The inner end of a drone's arm is held by this piece between two flat plates, 17 mm apart. The arm is an aluminium tube, 15 mm square with 1 mm walls and up to 0.2 mm under size, with a 4.2 mm hole through its top and bottom walls 17 mm from its end; cables fill its bore. Measured from that hole, both plates have clearance holes for M3 at ±12.5 mm along the arm and ±11.3 mm across it, and two rotors lift 36 N at 203 mm outward. The arm must come out for repair and go back to the same place. Each craft has four, so 400 are made a year.

The arm's moment is 36 N × 203 mm = 7.3 N·m, and it has to reach both plates without play. A saddle milled from 6061-T6 does this: 34 mm long, 30 mm wide, with a channel of 15.3 mm over a 2 mm base.

It stands 16.75 mm high, 0.25 mm less than base and tube together. The upper plate so presses on the tube before it meets the saddle, even when the tube is 0.2 mm under size.

A stud of 4 mm in the channel's floor enters the tube's hole and sets the arm's length. It is 0.9 mm high, less than the tube's wall, so it can't touch the cables.

The channel's sides are 7.35 mm thick and hold four M3 threads at each face, 7.5 mm deep. Small chamfers lead the tube in. One set-up cuts channel, stud and outline together; the second does the underside.

The model, in CadQuery:

```python
"""Root clamp. A saddle a little lower than its spar, so that the upper plate squeezes the tube."""

import cadquery as cq

SIDES = (1, -1)
LEAD_IN = 0.4
SPAR = 15
STUD_D = 4
STUD_H = 0.9
STUD_EDGE = 0.3
STUD_IN = 17
CHANNEL_W = SPAR + 0.3
CLAMP_GAP = 0.25
CLAMP_L, CLAMP_W, CLAMP_BASE, CLAMP_HOLE = 2 * STUD_IN, 30, 2, (12.5, 11.3)
CLAMP_H = CLAMP_BASE + SPAR - CLAMP_GAP
CLAMP_TAP = 7.5
EAR_R = 3


def posts(places, diameter, low, high):
    """Round posts, or holes, from low to high."""
    return (
        cq.Workplane("XY", origin=(0, 0, low))
        .pushPoints(places)
        .circle(diameter / 2)
        .extrude(high - low)
    )


CLAMP_HOLES = [(a * CLAMP_HOLE[0], b * CLAMP_HOLE[1]) for a in SIDES for b in SIDES]


def stud(place):
    """A chamfered stud that enters a hole of the spar."""
    return (
        cq.Workplane("XY", origin=place)
        .circle(STUD_D / 2)
        .extrude(STUD_H)
        .faces(">Z")
        .edges()
        .chamfer(STUD_EDGE)
    )


channel = (
    cq.Workplane("XY", origin=(0, 0, CLAMP_BASE))
    .rect(2 * CLAMP_L, CHANNEL_W)
    .extrude(SPAR)
)

clamp = (
    cq.Workplane("XY")
    .rect(CLAMP_L, CLAMP_W)
    .extrude(CLAMP_H)
    .edges("|Z")
    .fillet(EAR_R)
    .cut(channel)
    .edges(
        cq.selectors.BoxSelector(
            (-1, -CHANNEL_W / 2 - 0.01, CLAMP_H - 0.01),
            (1, CHANNEL_W / 2 + 0.01, CLAMP_H + 0.01),
        )
    )
    .chamfer(LEAD_IN)
    .union(stud((0, 0, CLAMP_BASE)))
    .cut(posts(CLAMP_HOLES, 2.5, 0, CLAMP_H))
    .cut(posts(CLAMP_HOLES, 3, 0, CLAMP_TAP))
    .cut(posts(CLAMP_HOLES, 3, CLAMP_H - CLAMP_TAP, CLAMP_H))
)

result = clamp
```
